Two parallel steel plates, 27 mm apart, hold the pin of an actuator that lifts a mower's deck: a lever 6 mm thick on the lift shaft, and a 4 mm cheek that is carried by this piece alone. The piece joins them on an axis 18.4 mm from the pin's, while the actuator's round eye, 20 mm across, swings on the pin between the plates, 6.5 mm from the lever and 0.5 mm from the cheek. When the actuator stalls, the cheek takes 920 N and passes it through here to the lever; 1,000 a year are needed, for outdoor use.

The cheek hangs on this bar like a bracket. Its 920 N act 29 mm from the lever's face, which bends the bar with 26.7 N m, and 18.4 mm off its axis, which twists it with 17 N m. At a diameter of 14 that gives 99 MPa of bending and 31 of shear, safe for S235. The eye leaves 18.4 − 10 − 7 = 1.4 mm, so the bar can't grow much.

It is turned from bright bar in one set-up. The shoulders stand 27 apart and set the gap between the plates. Spigots of 10, each 3.5 long, enter holes of 10.2 and centre the bar in both plates for welding. They end 0.5 below the cheek's outer face, where the cheek is welded from outside, because the eye leaves no room within. A round spigot lets the cheek turn, so a snug rod through the 8.25 mm pin holes of both plates keeps these in line until the welds are done.

At the lever the weld must run round the 14 mm shoulder. The spigot alone would see 272 MPa.

The part in CadQuery (millimetres):

```python
"""Lever bridge."""

import cadquery as cq

PLATE = 4
LEVER = 6
LEAD_IN = 0.5  # chamfer at the mouths of bores and the ends of spigots
TAB_L = PLATE - 0.5
PUSH_Y = 250  # inner face
CHEEK_Y = 283
BRIDGE_D = 14
BRIDGE_SPIGOT = 10
BRIDGE_W = CHEEK_Y - PUSH_Y - LEVER

bridge = (
    cq.Workplane("XY")
    .cylinder(BRIDGE_W + 2 * TAB_L, BRIDGE_SPIGOT / 2)
    .faces("|Z")
    .edges()
    .chamfer(LEAD_IN)
    .union(cq.Workplane("XY").cylinder(BRIDGE_W, BRIDGE_D / 2))
)

result = bridge
```
